Each drive wheel of a small robot sits straight on the shaft of its gearmotor, outside a 9 mm plywood wall. A bracket has to carry the motor from that wall. Two are needed a year.

Distances are from the wall's outer face:
- Wheel centre plane at 72.5 mm; the inner end of its hub at 49 mm.
- The wheel carries up to 41 N, and the motor stalls at 2.2 N m.
- Gearbox 37 mm across. It and the motor reach 57.5 mm back from the mounting face, through a 40 mm hole in the wall.
- On the mounting face: four M3 threads on a 15.5 mm radius, at 60, 120, 240 and 300°. The shaft lies 7 mm below centre, in a boss 12 mm across and 6 high. It stands out 22 mm and should enter the hub by at least 10.

The motor's face has to stand well out from the wall, with the motor itself behind it, so the bracket is a hat: a face, two legs and two flanges.

Hub and shaft fix the depth. With the hat 42 mm deep in 2 mm sheet, the motor's face is at 40 mm. Its boss then ends at 46, 3 mm short of the hub, and the shaft enters the hub by 13.

The wheel's 41 N at 72.5 mm is 3 N m at the wall. The legs stand in the plane of that load and are 50 mm tall, so they hardly feel it. The flanges take four M4 bolts, 82 mm apart across and 32 mm in height: about 47 N each. Between the legs are 54 mm, so the gearbox goes in freely.

Four bends in 5052-H32 need no tooling of their own. The blank is laser-cut with all its holes, including 12.3 mm for the boss, which centres the motor.

CAD program (CadQuery, mm):

```python
"""Motor bracket."""

from math import cos, radians, sin
import cadquery as cq

CLEAR_3 = 3.4
CLEAR_4 = 4.5
SHAFT_OFFSET = 7
MOTOR_CIRCLE_R = 15.5
MOTOR_SCREWS = [(MOTOR_CIRCLE_R * cos(radians(a)), MOTOR_CIRCLE_R * sin(radians(a))) for a in (60, 120, 240, 300)]
SHEET_T = 2
BEND_R = 2
MOTOR_BOSS_HOLE = 12.3
HAT_W, HAT_H, HAT_DEPTH, HAT_SPAN = 58, 50, 42, 98
HAT_BOLTS = [(x, y) for x in (-41, 41) for y in (-16, 16)]

half, t = HAT_W / 2, SHEET_T


def bends(*corners):
    """Picks the bend edges at the given (x, z) corners, on both sides."""
    return lambda e: (round(abs(e.Center().x), 3), round(e.Center().z, 3)) in corners


right = [(half - t, HAT_DEPTH - t), (half - t, 0), (HAT_SPAN / 2, 0), (HAT_SPAN / 2, t), (half, t), (half, HAT_DEPTH)]
left = [(-x, z) for x, z in reversed(right)]

bracket = (
    cq.Workplane("XZ")
    .polyline(right + left)
    .close()
    .extrude(HAT_H / 2, both=True)
    .edges("|Y")
    .filter(bends((half - t, HAT_DEPTH - t), (half, t)))
    .fillet(BEND_R)
    .edges("|Y")
    .filter(bends((half - t, 0), (half, HAT_DEPTH)))
    .fillet(BEND_R + t)
)

bracket = (
    bracket.copyWorkplane(cq.Workplane("XY", origin=(0, 0, HAT_DEPTH)))
    .pushPoints([(0, -SHAFT_OFFSET)])
    .hole(MOTOR_BOSS_HOLE)
    .pushPoints(MOTOR_SCREWS)
    .hole(CLEAR_3)
    .pushPoints(HAT_BOLTS)
    .hole(CLEAR_4)
)

result = bracket
```
